Operators steer a camera pedestal by a round ring and need to feel and see which way its wheels point. Two markers sit on the ring, opposite each other; they must go on and come off without tools, stay put in use, and slide along the ring when the direction is set anew. The ring is a coated tube 25 mm across, bent to a radius of 305 mm at its centreline, and hands pass over it constantly. At 160 a year, each marker carries no load beyond a thumb's push.

A spring clip does all of this in one piece. It is printed in red ABS, which is seen easily, and stands on its end in the printer, so that the wall bends along its layers and not across them.

The bore is 24.4 mm on a 25 mm tube. That small interference gives the grip, and still lets the clip slide. The wall is 1.4 mm, thin enough to spring open. The clip wraps about 240° of the tube; its mouth is 21 mm wide, so it has to open by 4 mm to snap on and cannot drop off.

It is 36 mm long and curved to the ring's 305 mm radius, so it touches along its whole length and doesn't rock. The mouth faces the column, away from the operator's palm. A rounded rib on top, standing 1.8 mm out, tells the thumb where the marker is.

The model, in CadQuery:

```python
"""Direction marker. A clip that grips the ring and can be slid along it: z along the tube, y up, open toward -x."""

import math
import cadquery as cq

RING_D = 635
RING_TUBE = 25
RING_R = (RING_D - RING_TUBE) / 2
MARKER_L = 36
MARKER_ARC = math.degrees(MARKER_L / RING_R)

bore = RING_TUBE / 2 - 0.3  # strains the wall 0.15% on the ring, and 0.6% as it snaps on
profile = (
    cq.Sketch()
    .circle(bore + 1.4)
    .push([(0, bore + 1.2)])
    .circle(2)  # a rib for the thumb
    .reset()
    .circle(bore, mode="s")
    .polygon([(0, 0), (-20, 34), (-20, -34), (0, 0)], mode="s")
    .clean()
)
marker = (
    cq.Workplane("XY")
    .placeSketch(profile)
    .revolve(MARKER_ARC, (-RING_R, 0, 0), (-RING_R, -1, 0))
)

result = marker
```
